- Carries one track's two wheels on a pool robot's tub. Datum: midway between the axles, on the plate's back; y rearward, z up, depth outward.
- Axles: 11.8 mm, at y ±146, ends at depth 5, each held by an M5 countersunk screw from behind. The track pulls each with 130 N at depth 40.
- Flanged bushes, 18 mm outside, 12 long, flange seat at depth 4: roller at (-178.2, -27), motor pinion at (106.1, -13). The pinions in them, 32 mm across, turn from depth 5.3 to 17.3.
- The motor box's 21.4 mm boss, ending 14 mm behind the back, must be centred on the motor pinion.
- Tub bosses, 9.4 mm, ends at depth 5, 3.9 mm screws: (-120, 29), (-116, -27), (135, 36), (146, -33). Their spacing scatters by 0.9 mm.
- Tub's side wall: 5 mm behind the back at z 77, leaning away to 6.3 mm at z -48; open round the roller's bush, and with a 27.4 mm hole round the motor pinion's axis.
- Cover screws: (±58, 36), (0, -34), seats at depth 40.
- Foam float, held between two ribs: y ±25, z -27 to 59, from the floor out to depth 57.
- Ring gears turn from depth 6, 54 to 61 mm from each axle; the track starts at depth 18.
- Outline within 65 mm of the axles' line.
- Chlorinated water; 30,000 yearly.

Two overhung axles and a gear mesh need a stiff plate, and 30,000 a year pays for a mould, so it is a ribbed tray in glass-filled PP: 2.5 mm floor, rim 17.3 mm deep.

Each axle stands 14 mm deep in a socket. The pull acts 28 mm from the socket's middle, so 130 x 28 = 3,640 N mm gives about 10 MPa at its edges. Six ribs at the rear axle and seven at the front lead that moment to the rim and to a cross rib. Measured from the plate's back, they are 15 mm high near the socket and dip to 5 mm under the ring gear, which leaves 1 mm.

The rear lower tub boss has a round cup and locates the plate. The other three cups are slots aimed at it, with 1 to 2.2 mm of travel, to take the scatter. The front lower slot is narrow and keeps the plate level.

The motor's bush and the socket for the box's boss share one axis in this one piece, so shaft and bush line up.

The part in build123d (millimetres):

```python
"""Left plate.

The solid's x, y and z are the brief's y, z and depth, from the same datum. In the constants' names and in the loops,
y and z are the brief's own, and X is depth. Many constants count from the robot's middle,
138 mm inside the plate's back, and from the ground, 69 mm below the axles; the code takes these off.
The pawl, its spring and the branch for a plate that isn't driven belong to the right plate and shape nothing here.
"""

import math
from build123d import *

WALL = 2.5
DRAFT = 0.6
PILOT, CLEAR, BOSS = 3, 4.4, 8  # for thread-forming screws of 3.9
PILOT_DEPTH = 12.5
POST_CORE = 5.4
PRESS = 0.08  # comes off the bores that hold bushes, seals and pins
AXLE_Y, AXLE_Z = 146, 69
MODULE, RING_TEETH, PINION_TEETH = 2, 56, 14
MESH_CENTRES = MODULE * (RING_TEETH - PINION_TEETH) / 2
DRIVE_ANGLE, ROLLER_ANGLE = 198, 220  # from +y toward +z, about the rear and the front axle
DRIVE_Y = AXLE_Y + MESH_CENTRES * math.cos(math.radians(DRIVE_ANGLE))
DRIVE_Z = AXLE_Z + MESH_CENTRES * math.sin(math.radians(DRIVE_ANGLE))
ROLLER_Y = -AXLE_Y + MESH_CENTRES * math.cos(math.radians(ROLLER_ANGLE))
ROLLER_Z = AXLE_Z + MESH_CENTRES * math.sin(math.radians(ROLLER_ANGLE))
JOURNAL_SEAT = 18
BUSH_LENGTH = 12
AXLE_D = 12
AXLE_X = 143
AXLE_PLAY = 0.2
PAWL_X = 144.5
PAWL_WIDTH = 10
PAWL_SLEEVE = 5.5
PAWL_HUB = 11.5
PAWL_END_PLAY = 0.6  # PA6 swells in water
PAWL_GAP, PAWL_R, PAWL_LEAD = 35, 46, 26  # the ring gear's gap that it lies in; its post's radius, and degrees before that gap
PAWL_WIRE = 0.7
PAWL_COIL_R = 6.5
PAWL_LEGS = [(-99, 10, 3), (200, 11, 4)]  # each spring leg's direction, and the distance and diameter of the peg that it bears on
HUB_D = 20.3
PLATE_X, PLATE_DEPTH, PLATE_R, SOCKET_DEPTH, BUSH_X = 138, 17.3, 64.7, 19, 142
PLATE_SCREWS, PLATE_BOSS, PLATE_SEAT = [(-120, 98), (-116, 42), (135, 105), (146, 36)], 9.4, 143  # driven from outside, behind the wheels
CUP_TRAVEL, CUP_ROOM = (2.2, 2.2, 1, 0), (0.6, 0, 0.6, 0)  # each slot's length between centres, and its added width
PLATE_PADS = (32, 120)  # heights of the pads that prop the plate against the track's pull
SOCKET_RIBS = {-AXLE_Y: (20, 66, 120, 180, 250, 300, 340), AXLE_Y: (0, 60, 126, 165, 240, 292)}  # from +y toward +z; they pass beside the pinions and the screws
RIB_CREST, RIB_DIP, CROSS_RIB_Y = 48, 53, 82  # between the two radii those ribs dip to pass under the ring gear
PILOT_X, PILOT_BOSS = 120, 26.6  # the left plate's socket centres the motor box on the pinion's bush
COVER_SEAT = 178
COVER_POSTS = [(-58, 36), (58, 36), (0, -34)]  # from the middle of the track
LEFT_FLOAT, RIGHT_FLOAT = 50, 23  # their lengths offset the gear motor, and leave 5 N of weight under water once all has flooded
TUB_HALF = 133
TUB_TOP = 146
SEAL_BOSS = 21.4


def lean(length, angle=DRAFT):
    return abs(length) * math.tan(math.radians(angle))


def polar(radius, angle):
    return radius * math.cos(math.radians(angle)), radius * math.sin(math.radians(angle))


def figure(*points):
    """A polygon; a third number rounds that corner."""
    with BuildSketch() as sketch:
        Polygon(*(p[:2] for p in points), align=None)
        for x, y, radius in (p for p in points if len(p) == 3):
            fillet(sketch.vertices().sort_by_distance((x, y, 0))[0], radius)
    return sketch.sketch


def rounded(width, length, radius, at=(0, 0)):
    with BuildSketch() as sketch:
        with Locations(at):
            RectangleRounded(width, length, radius) if radius > 0 else Rectangle(width, length)
    return sketch.sketch


def plate_outline(radius, half=AXLE_Y):
    """Round both axles."""
    with BuildSketch() as sketch:
        SlotCenterToCenter(2 * half, 2 * radius)
    return sketch.sketch


def prism(outline, start, end, on=Plane.XY):
    with BuildPart() as solid:
        with BuildSketch(on.offset(start)):
            add(outline)
        extrude(amount=end - start)
    return solid.part


def lofted(*sections, on=Plane.XY, ruled=True):
    """Through sections (outline, height) or (outline, plane)."""
    with BuildPart() as solid:
        for outline, place in sections:
            with BuildSketch(place if isinstance(place, Plane) else on.offset(place)):
                add(outline)
        loft(ruled=ruled)
    return solid.part


def pad(width, length, radius, start, end, at=(0, 0), draft=DRAFT, on=Plane.XY):
    """A block that has its size at start and narrows by its draft toward end; a negative draft widens it."""
    d = lean(end - start, draft)
    far = rounded(width - 2 * d, length - 2 * d, max(radius - d, 0.2) if radius else 0, at)
    return lofted((rounded(width, length, radius, at), start), (far, end), on=on)


def spun(*points, at=(0, 0), on=Plane.XY):
    """A section (radius, height) turned about the plane's normal."""
    with BuildPart() as solid:
        with BuildSketch(Plane.XZ):
            add(figure(*points))
        revolve(axis=Axis.Z)
    return solid.part.moved(on.location * Location(at))


def peg(diameter, start, end, at=(0, 0), draft=DRAFT, on=Plane.XY):
    return spun((0, start), (diameter / 2, start), (diameter / 2 - lean(end - start, draft), end), (0, end), at=at, on=on)


def edges_at(builder, z):
    return [e for e in builder.edges() if all(abs((e @ k).Z - z) < 0.01 for k in (0, 0.5, 1))]


def hole(diameter, start, end, at=(0, 0), on=Plane.XY):
    return peg(diameter, start, end, at, 0, on)


def pilot(mouth, way, at, depth=PILOT_DEPTH, diameter=PILOT, on=Plane.XY):
    """A cored hole with a lead-in, for a thread-forming screw."""
    r, slope = diameter / 2, lean(depth / 2)
    section = [(0, -1), (r + 0.45, -1), (r + 0.45, 0), (r + slope, 0.5), (r - slope, depth), (0, depth)]
    return spun(*((x, mouth + way * z) for x, z in section), at=at, on=on)


def tub_half(z):
    return TUB_HALF - lean(TUB_TOP - z)


PAWL_TURN = PAWL_GAP * 360 / RING_TEETH
PAWL_AT = Vector(AXLE_Y, AXLE_Z) + Vector(polar(PAWL_R, PAWL_TURN - PAWL_LEAD))
PAWL_PLACE = Plane((-PAWL_X, PAWL_AT.X, PAWL_AT.Y), x_dir=(0, *polar(1, PAWL_TURN)), z_dir=(-1, 0, 0)).location
PAWL_POST = PAWL_X - PLATE_X + PAWL_WIDTH + PAWL_SLEEVE + PAWL_END_PLAY


def spring_peg(end):
    """Where the peg for a leg of the backstop spring stands, about the pawl's post."""
    way, length, diameter = PAWL_LEGS[end]
    return Vector(polar(length, way)) + Vector(polar(PAWL_COIL_R + (PAWL_WIRE + diameter) / 2, way + (-90 if end else 90)))


def plate_cup(k, *steps):
    """Round the chassis' boss k, through steps (diameter, height)."""
    (y, z), (datum_y, datum_z) = PLATE_SCREWS[k], PLATE_SCREWS[-1]
    if not CUP_TRAVEL[k]:
        return spun((0, steps[0][1]), *((d / 2, height) for d, height in steps), (0, steps[-1][1]), at=(y, z - AXLE_Z))
    on = Plane((y, z - AXLE_Z, 0), x_dir=(datum_y - y, datum_z - z, 0), z_dir=(0, 0, 1))
    return lofted(*((plate_outline((d + CUP_ROOM[k]) / 2, CUP_TRAVEL[k] / 2), height) for d, height in steps), on=on)


def upright(x, y, z, turn=0):
    return Location((x, y, z), (0, 0, turn))


driven = True

floor, seat, drum, bore, cup = AXLE_X - PLATE_X, BUSH_X - PLATE_X, HUB_D / 2, (AXLE_D - AXLE_PLAY) / 2 + 0.05, PLATE_SEAT - PLATE_X
roller, drive, mouth, spigot = (ROLLER_Y, ROLLER_Z - AXLE_Z), (DRIVE_Y, DRIVE_Z - AXLE_Z), PILOT_X - PLATE_X, SEAL_BOSS / 2 + 0.1
pocket = (LEFT_FLOAT if driven else RIGHT_FLOAT) / 2 + 1.2  # the float lies between the inner ribs
with BuildPart() as plate:
    add(lofted((plate_outline(PLATE_R - 0.5), 0), (plate_outline(PLATE_R), PLATE_DEPTH)))
    fillet(plate.edges().group_by(Axis.Z)[0], 3)
    add(lofted((plate_outline(PLATE_R - WALL - 0.4), WALL), (plate_outline(PLATE_R - WALL), PLATE_DEPTH)), mode=Mode.SUBTRACT)
    section = figure((8, 1), (AXLE_Y, 1), (AXLE_Y, floor), (RIB_DIP, floor, 3), (RIB_CREST, SOCKET_DEPTH - 4), (8, SOCKET_DEPTH - 4))
    rib = prism(section, -10, 10, Plane.XZ) & pad(2 * AXLE_Y, 2.2, 0, 0, SOCKET_DEPTH)
    for y in (-AXLE_Y, AXLE_Y):  # sockets for the axles; their ribs carry the track's pull to the rim and the cross ribs
        add(spun((0, 1), (drum + 0.12, 1), (drum - 0.08, SOCKET_DEPTH - 0.5), (drum - 0.5, SOCKET_DEPTH), (0, SOCKET_DEPTH), at=(y, 0)))
        bay = prism(plate_outline(PLATE_R - 2) & rounded(AXLE_Y, 2 * PLATE_R, 0, (math.copysign(CROSS_RIB_Y + AXLE_Y / 2, y), 0)), 0, SOCKET_DEPTH)
        add([upright(y, 0, 0, angle) * rib & bay for angle in SOCKET_RIBS[y]])
    add([pad(1.8, 2 * PLATE_R - 3, 0, 1, PLATE_DEPTH - 3, (y, 0)) for y in (-CROSS_RIB_Y, -pocket, pocket, CROSS_RIB_Y)])
    add([peg(13, COVER_SEAT - PLATE_X, 1, at, -DRAFT) for at in COVER_POSTS])
    fillet(edges_at(plate, WALL), 1)
    add([peg(5, 1, tub_half(z + 2.5) - PLATE_X, (y, z - AXLE_Z)) for y in (-pocket, pocket) for z in PLATE_PADS])
    for k, (_, z) in enumerate(PLATE_SCREWS):  # cups that fit over the chassis' bosses
        foot, inside, outside = tub_half(z) + 0.25 - PLATE_X, PLATE_BOSS + 0.2, PLATE_BOSS + 4.8
        add(plate_cup(k, *((outside - 2 * lean(height - 1), height) for height in (foot, 1, cup + WALL))))
        add(plate_cup(k, (inside + 1.4, foot), (inside + 2 * lean(cup - foot), foot + 0.6), (inside, cup)), mode=Mode.SUBTRACT)
        add(plate_cup(k, (CLEAR - CUP_ROOM[k] / 3, cup - 1), (CLEAR - CUP_ROOM[k] / 3, cup + WALL + 1)), mode=Mode.SUBTRACT)
    add([peg(JOURNAL_SEAT + 6, 1, seat, roller), peg(JOURNAL_SEAT + 6, 1, seat - BUSH_LENGTH + 1, roller)])
    add(hole(JOURNAL_SEAT - PRESS, -10, seat + 1, roller), mode=Mode.SUBTRACT)
    if driven:
        step = seat - BUSH_LENGTH + 1
        add([peg(JOURNAL_SEAT + 6, 1, seat, drive), peg(PILOT_BOSS, 1, mouth, drive)])
        add(spun((0, mouth), (spigot + 0.7, mouth), (spigot + 0.04, mouth + 0.7), (spigot - 0.06, step), (0, step), at=drive), mode=Mode.SUBTRACT)
        add(hole(JOURNAL_SEAT - PRESS, step, seat + 1, drive), mode=Mode.SUBTRACT)
    else:
        post, anchor = (PAWL_AT.X, PAWL_AT.Y - AXLE_Z), (PAWL_PLACE * Location(spring_peg(1))).position
        add([peg(PAWL_HUB, PAWL_X - PLATE_X, 1, post, -DRAFT), peg(BOSS, PAWL_X - PLATE_X, PAWL_POST, post)])
        add(peg(PAWL_LEGS[1][2], PAWL_POST + 1, 1, (anchor.Y, anchor.Z - AXLE_Z), -DRAFT))
        add([peg(POST_CORE, floor, -1, post, -DRAFT), pilot(PAWL_POST, -1, post, 14)], mode=Mode.SUBTRACT)
    fillet([e for e in edges_at(plate, 0) if e.is_interior], 1)  # the roots of the bosses on its back
    for y in (-AXLE_Y, AXLE_Y):
        add(spun((0, floor), (bore, floor), (bore, SOCKET_DEPTH - 0.5), (bore + 0.5, SOCKET_DEPTH), (0, SOCKET_DEPTH), at=(y, 0)), mode=Mode.SUBTRACT)
        add(spun((0, 0), (5.6, 0), (2.7, 2.9), (2.7, floor), (0, floor), at=(y, 0)), mode=Mode.SUBTRACT)
    for at in COVER_POSTS:
        add([peg(8.6, COVER_SEAT - PLATE_X - WALL, -1, at, -DRAFT), hole(CLEAR, 0, COVER_SEAT - PLATE_X + 1, at)], mode=Mode.SUBTRACT)

result = plate.part
```
